- Feeds gas from a hand tap to a burner's smaller jet, and carries both of them and an air shutter.
- Datum: underside of the mixing tube's end plate, on the axis.
- End plate: Rp 3/8 thread, 10 mm deep, entered from below.
- Jet: M8 × 0.75 shank, 8 mm long, seated at +30.
- Shutter: M14 × 1.5 thread, 12 mm long, which travels between +12 and +37.
- Tap: R 1/4 male end, 11 mm long, its shoulder at -44. It must end up facing the front.
- Pressure test nipple: M8 × 1, 5 mm long, at the front.
- Gas: 1.2 m³/h at under 20 mbar, with little loss.
- A finger may push the tap's lever with 50 N, 88 mm below the datum.
- 1,500 a year.

Everything but the test port lies on one axis, so this is a turning job: free-cutting brass hexagon, 19 mm across flats.

Upward from the hexagon come 12 mm of R 3/8 taper thread, then the M14 × 1.5 spindle, which ends 32.5 mm above the hexagon. The taper thread wedges with about 2.5 mm showing, so the holder can be turned until its test port faces the front. It has no undercut, which keeps the neck strong; 50 N × 88 mm = 4.4 Nm gives about 14 MPa there.

The gas bore is 7.25 mm, the core size of the jet's thread, so one drill serves both. At 1.2 m³/h the gas moves at only 8 m/s.

The hexagon is 39 mm long. Its lower end is tapped Rp 1/4 for 13 mm and drilled to 15.5 mm, which gives the tap's 11 mm end full thread. The M8 × 1 port is 23 mm below the hexagon's top.

The part in CadQuery (millimetres):

```python
"""Small holder."""

from math import cos, radians, tan
import cadquery as cq

QUARTER = (13.157, 1.337)
THREE_EIGHTHS = (16.662, 1.337)
END_L = 12
SPINDLE_THREAD = (14, 1.5)
JET_THREAD = (8, 0.75)
TEST_THREAD = (8, 1)
HOLDER_AF, HOLDER_L, TEST_DROP = 19, 39, 23
STUB_L = 32.5
GAS_BORE = JET_THREAD[0] - JET_THREAD[1]
TEST_DEPTH = HOLDER_AF / 2
RELIEF_PITCHES = 0.75
QUARTER_TAPPED, QUARTER_DRILL, QUARTER_DRILLED = 13, 11.8, 15.5  # ISO 7-1 Rp 1/4: full thread for a male end of 11, then its run-out
JET_SHANK = 8


def turned(*points):
    """A round piece about Z from its (radius, z) outline."""
    return cq.Workplane("XZ").polyline(points).close().revolve(360, (0, 0, 0), (0, 1, 0))


def point(d):
    """Length of a 118 degree drill point."""
    return d / 2 / tan(radians(59))


def drilled(d, depth):
    return turned((0, 0), (d / 2, 0), (d / 2, depth), (0, depth + point(d)))


def stub(size, length, z=0):
    """A threaded end on a shoulder at z: thread, chamfer."""
    r, root = size[0] / 2, size[0] / 2 - RELIEF_PITCHES * size[1]
    return turned((0, z), (r, z), (r, z + length - r + root), (root, z + length), (0, z + length))


def holder_body():
    """The origin is on top of the hexagon; above it are the R 3/8 thread, which runs out with no undercut, and the shutter's spindle."""
    jet_seat = cq.Workplane("XY", origin=(0, 0, STUB_L)).circle(JET_THREAD[0] / 2).extrude(-(JET_SHANK + 2))
    test_origin = (0, -HOLDER_AF / 2, -TEST_DROP)
    test_thread = cq.Workplane("XZ", origin=test_origin).circle(TEST_THREAD[0] / 2).extrude(-TEST_DEPTH)
    test_drill = (
        drilled(TEST_THREAD[0] - TEST_THREAD[1], TEST_DEPTH + 2 * TEST_THREAD[1])
        .rotate((0, 0, 0), (1, 0, 0), -90)
        .translate(test_origin)
    )
    return (
        cq.Workplane("XY")
        .polygon(6, HOLDER_AF / cos(radians(30)))
        .extrude(-HOLDER_L)
        .union(stub(THREE_EIGHTHS, END_L))
        .union(stub(SPINDLE_THREAD, STUB_L - END_L, END_L))
        .cut(jet_seat)
        .cut(test_thread)
        .cut(test_drill)
    )


bottom = cq.Workplane("XY", origin=(0, 0, -HOLDER_L))

holder = (
    holder_body()
    .cut(bottom.circle(GAS_BORE / 2).extrude(HOLDER_L + STUB_L))
    .cut(bottom.circle(QUARTER[0] / 2).extrude(QUARTER_TAPPED))  # Rp 1/4 for the tap
    .cut(drilled(QUARTER_DRILL, QUARTER_DRILLED).translate((0, 0, -HOLDER_L)))
)

result = holder
```
